- Job: the underside of a wheel-less practice scooter. It cushions a hard buried anchor against trampoline mat or carpet.
- Datum: the stem's axis at floor level, x forward, z up.
- Upper deck half: meets this part at z = 20. Its outline is 520 × 150 mm with fully round ends, from x = +75 to −445. A pad on it, close to the anchor's outline, reaches down to z = 13, with flanks drafted 1.5°.
- Anchor: flat underside at z = 8. Its outline is a nose of radius 50 at x = 0 and a tail of radius 18 at x = −335, joined by tangents.
- Load: 1,400 N through the anchor, spread over about 26,000 mm². The whole deck also bends under the rider and must spring back.
- At least 6 mm of soft material under the anchor.
- Dry use, socks, dust. 30,000 a year.

The anchor presses with 1,400 / 26,000 = 0.05 MPa, which cross-linked EVA foam carries with little squeeze and full recovery. I compression-mould it from a weighed charge, in a tool that parts at the bond face; the core forms the pocket.

The pocket is 12 mm deep and leaves 8 mm of foam under the anchor. It follows the anchor's outline with 0.1 mm for glue, and its walls lean 1.5° so that the core draws. The same walls locate the upper half's pad, so the two halves line up without a jig. Outside the pocket, the flat face at z = 20 is all bond area.

The lower edge has a 19 mm radius, almost the full height of the half. No sharp rim can then catch the mat or a shin when the deck lands tilted. The underside stays plain, with no hole through which anything hard could reach the mat.

CAD program (FreeCAD, mm):

```python
"""Lower deck."""

import math
import FreeCAD as App
import Part
from FreeCAD import Vector

DECK_L, DECK_W, DECK_T, DECK_EDGE_R = 520, 150, 40, 19
SEAM_Z = DECK_T / 2
DECK_X = (DECK_W - DECK_L) / 2
FOAM_DRAFT, GLUE_GAP = 1.5, 0.1
WALL = 3
EDGE = 1
STEM_FOOT = 13.5
SOCKET_Z = STEM_FOOT - WALL
SKIN, PLATE_L, SOLE_R, SOLE_TAIL_R = 2.5, 335, 50, 18  # PLATE_L: from the stem to the centre of the round tail
PLATE_Z = SOCKET_Z - SKIN
UP = Vector(0, 0, 1)


def lean(height, angle):
    """How far a drafted wall leans over its height."""
    return height * math.tan(math.radians(angle))


def fillet_bottom(shape, radius):
    """Round the edges that lie in the lowest plane of the shape."""
    bottom = min(v.Z for v in shape.Vertexes)
    edges = [e for e in shape.Edges if abs(e.CenterOfMass.z - bottom) < 1e-4]
    return shape.makeFillet(radius, edges)


def teardrop(floor, top, nose_r, tail_r, length, draft):
    """A round nose about the origin and a smaller round tail toward -X, joined by straight flanks.

    The radii are those at the top; the walls lean inward down to the floor.
    """
    height = top - floor
    inset = lean(height, draft)
    flank = math.asin((nose_r - tail_r) / length)
    s, c = math.sin(flank), math.cos(flank)
    turn = 90 + math.degrees(flank)
    nose = Vector(0, 0, floor)
    tail = Vector(-length, 0, floor)

    # Round ends, each up to where the flanks touch it
    nose_end = Part.makeCone(nose_r - inset, nose_r, height, nose, UP, 2 * turn).rotated(nose, UP, -turn)
    tail_end = Part.makeCone(tail_r - inset, tail_r, height, tail, UP, 360 - 2 * turn).rotated(tail, UP, turn)

    # Drafted flanks, as deep as the tail radius, and the core between them
    flanks, corners = [], []
    for side in (1, -1):
        out = Vector(-s, side * c, 0)
        corner = nose + out * (nose_r - tail_r)
        section = Part.makePolygon([
            tail,
            tail + out * (tail_r - inset),
            tail + out * tail_r + UP * height,
            tail + UP * height,
            tail,
        ])
        flanks.append(Part.Face(section).extrude(corner - tail))
        corners.append(corner)
    core = Part.Face(Part.makePolygon([tail, corners[0], nose, corners[1], tail])).extrude(UP * height)

    return nose_end.multiFuse([tail_end, core] + flanks).removeSplitter()


def deck_half():
    """A plain half with its rounded edge, below the bond face."""
    r = DECK_W / 2
    x1 = DECK_X - (DECK_L - DECK_W) / 2
    x2 = DECK_X + (DECK_L - DECK_W) / 2
    outline = Part.Wire([
        Part.LineSegment(Vector(x1, -r, 0), Vector(x2, -r, 0)).toShape(),
        Part.Arc(Vector(x2, -r, 0), Vector(x2 + r, 0, 0), Vector(x2, r, 0)).toShape(),
        Part.LineSegment(Vector(x2, r, 0), Vector(x1, r, 0)).toShape(),
        Part.Arc(Vector(x1, r, 0), Vector(x1 - r, 0, 0), Vector(x1, -r, 0)).toShape(),
    ])
    return fillet_bottom(Part.Face(outline).extrude(UP * SEAM_Z), DECK_EDGE_R)


def rebate(floor, gap=0):
    """The pocket for the anchor: the anchor's outline, widened by the gap and the draft, from the bond face down to the floor."""
    grow = lean(SEAM_Z - PLATE_Z, FOAM_DRAFT) + gap
    pocket = teardrop(floor, SEAM_Z, SOLE_R + grow, SOLE_TAIL_R + grow, PLATE_L, FOAM_DRAFT)
    return fillet_bottom(pocket, EDGE)


result = deck_half().cut(rebate(PLATE_Z, GLUE_GAP))
Part.show(result)
```
